Please design the soft insert for the harness clamps on a welding robot. There are four clamps on each robot, so 1,600 inserts a year. Each clamp is a steel saddle, 72 mm wide and 28 mm high inside and 24 mm long, with 2 mm inside bend radii, screwed down on a flat pad.

Six lines pass through. From the middle of the saddle's width, and up from the flat, they lie at (mm): −28, 11, diameter 9; −12, 11, 16; 8, 11, 16; 26, 11, 12; −2, 22.5, 6; 18.5, 22.5, 6.

The insert must stop them from creeping as the arm swings, and must not chafe them. Lines are laid in from the side, some with their plugs on. Expect dust and warm cables.

Grip has to come from squeeze, since the clamp itself only closes down to a fixed height. The block is 31.4 mm high in a 28 mm saddle, so screwing the clamp down presses it by 1.7 mm at top and bottom. Its width is the saddle's own 72 mm, and 4 mm corners clear the bends.

EPDM is soft enough not to chafe the lines and stands their warmth. The shape is the same all through, so it is water-jet cut from 20 mm sheet, which fits within the clamp's 24 mm. A laser would char rubber this thick and taper the holes and slits.

Each hole matches its line and has a 0.4 mm slit to the nearest long edge: downward for the four large lines, upward for the two small ones. No slit crosses another hole, and the squeeze closes them all. Between the holes at least 3.5 mm of rubber remains.

The part in OpenSCAD (millimetres):

```openscad
// Harness pad. Grips each line of the harness once the clamp is screwed down.

$fn = 96;
eps = 0.01;

SADDLE_W = 72;
SADDLE_H = 28;
RUBBER_T = 20;
PAD_SQUEEZE = 1.7;
SLIT = 0.4;
CORNER_R = 4;

// Leads: [diameter, [x, y] in the clamp, angle of the slit]
WELD = [16, [-12, 11], -90];
POWER = [16, [8, 11], -90];
SIGNAL = [12, [26, 11], -90];
FEED = [9, [-28, 11], -90];
GAS = [6, [-2, 22.5], 90];
AIR = [6, [18.5, 22.5], 90];
TRUNK = [WELD, POWER, SIGNAL, FEED, GAS, AIR];


module oblong(x0, x1, y0, y1, r) {
    translate([x0 + r, y0 + r])
        offset(r = r)
            square([x1 - x0 - 2 * r, y1 - y0 - 2 * r]);
}

// Holes for leads, each slit at its angle to let its lead in; the squeeze shuts the slits.
module rubber_block(leads) {
    linear_extrude(height = RUBBER_T + 2 * eps)
        for (lead = leads)
            translate(lead[1]) {
                circle(d = lead[0]);
                rotate(lead[2])
                    translate([0, -SLIT / 2])
                        square([2 * RUBBER_T, SLIT]);
            }
}

difference() {
    linear_extrude(height = RUBBER_T)
        oblong(-SADDLE_W / 2, SADDLE_W / 2, -PAD_SQUEEZE, SADDLE_H + PAD_SQUEEZE, CORNER_R);
    translate([0, 0, -eps])
        rubber_block(TRUNK);
}
```
